A spin coater's lid swings up about one corner of the deck. This part is the fixed half of its hinge. Datum: the deck's surface under the pivot; x points outward to the corner, y along the pivot.

- Pivot: 16 mm up.
- Deck: M5 threads at x 24, y ±20.
- Brakes: two bought friction cartridges, 12 mm across and 13 long, knurled, 1.3 N m each, one at each side of the moving half.
- Moving half: a knuckle 29.6 mm wide, 10 mm radius, and above it a plate 54 mm wide. With the lid shut, the plate's outer face is upright at x -11.
- The lid must stop at 100°, on that face.
- Load: 50 N at the lid's handle, 322 mm from the pivot, also against the stop.
- Room on the deck: x -11 to 33, 57 mm wide.
- Resist and solvent splashes.
- 150 machines a year, one each.

Pushed against its stop, the open lid loads this part with 50 × 0.322 = 16 N m. Fork, foot and stop are therefore milled from one block of 6061, black anodised.

The block is 56 mm wide with a 30 mm gap, which gives the knuckle 0.2 mm at each side. That leaves two cheeks of 13 mm, the length of a cartridge, so each is gripped over its whole length.

The foot runs out to x 32, beyond the screws. Pushed back, the base tips about that edge, 8 mm from the screws: 16 / 0.008 = 2,000 N, or 1,000 N for each M5.

The outer top edge is cut to a land at 10°, about 2.7 mm wide. The lid's plate meets it flat at 100°; on a square edge it would bear on a line. The screw heads are sunk 5 mm, out of the plate's way.

The part in FreeCAD (millimetres):

```python
"""Hinge base. The origin lies on the pivot, 16 mm above the deck."""

import FreeCAD as App
import Part
from FreeCAD import Vector

DOWN = Vector(0, 0, -1)
BACK = Vector(0, 1, 0)
CLEAR = {3: 3.4, 4: 4.5, 5: 5.5}
COUNTERBORE, COUNTERBORE_DEPTH = {3: 6, 4: 8, 5: 9.5}, {3: 3.2, 4: 4.5, 5: 5}

DECK_Z = 430
HINGE_W = 56
HINGE_IN = 162
HINGE_OUT = 178
HINGE_TOP = 452
HINGE_SCREWS = [Vector((HINGE_IN + HINGE_OUT) / 2, side * 20, 0) for side in (-1, 1)]
PIVOT_X, PIVOT_Z, KNUCKLE_R, KNUCKLE_W, LID_OPENS = 146, 446, 10, 30, 100
LEAF_X = 127
LEAF_T = 8
CARTRIDGE_D = 12
HINGE_FILLET = 5.5


def block(x0, x1, y0, y1, z0, z1):
    return Part.makeBox(x1 - x0, y1 - y0, z1 - z0, Vector(x0, y0, z0))


def drill(places, d, depth, way=DOWN):
    return [Part.makeCylinder(d / 2, depth, p, way) for p in places]


inner, outer, bottom, top = HINGE_IN - PIVOT_X, HINGE_OUT - PIVOT_X, DECK_Z - PIVOT_Z, HINGE_TOP - PIVOT_Z

# side profile, with the cheeks' round top
y = -HINGE_W / 2
outline = Part.makePolygon([
    Vector(-KNUCKLE_R, y, 0),
    Vector(-KNUCKLE_R, y, bottom),
    Vector(outer, y, bottom),
    Vector(outer, y, top),
    Vector(inner, y, top),
    Vector(inner, y, 0),
    Vector(KNUCKLE_R, y, 0),
])
knuckle = Part.Arc(Vector(KNUCKLE_R, y, 0), Vector(0, y, KNUCKLE_R), Vector(-KNUCKLE_R, y, 0)).toShape()
base = Part.Face(Part.Wire(outline.Edges + [knuckle])).extrude(Vector(0, HINGE_W, 0))

# gap between the cheeks, cut right through to the deck and open toward the lid
gap = block(-inner, inner, -KNUCKLE_W / 2, KNUCKLE_W / 2, bottom, 2 * KNUCKLE_R)
gap = gap.makeFillet(HINGE_FILLET, [e for e in gap.Edges if e.BoundBox.ZLength > 1])
base = base.cut(gap)

# the land on which the open leaf stops
leaf = block(LEAF_X - PIVOT_X, LEAF_X + LEAF_T - PIVOT_X, -HINGE_W, HINGE_W, inner, 2 * outer)
base = base.cut(leaf.rotated(Vector(0, 0, 0), BACK, LID_OPENS))

holes = drill([Vector(0, -HINGE_W / 2, 0)], CARTRIDGE_D, HINGE_W, BACK)
screws = [s + Vector(-PIVOT_X, 0, top) for s in HINGE_SCREWS]
holes += drill(screws, CLEAR[5], top - bottom)
holes += drill(screws, COUNTERBORE[5], COUNTERBORE_DEPTH[5])
for hole in holes:
    base = base.cut(hole)

result = base.removeSplitter()
Part.show(result)
```
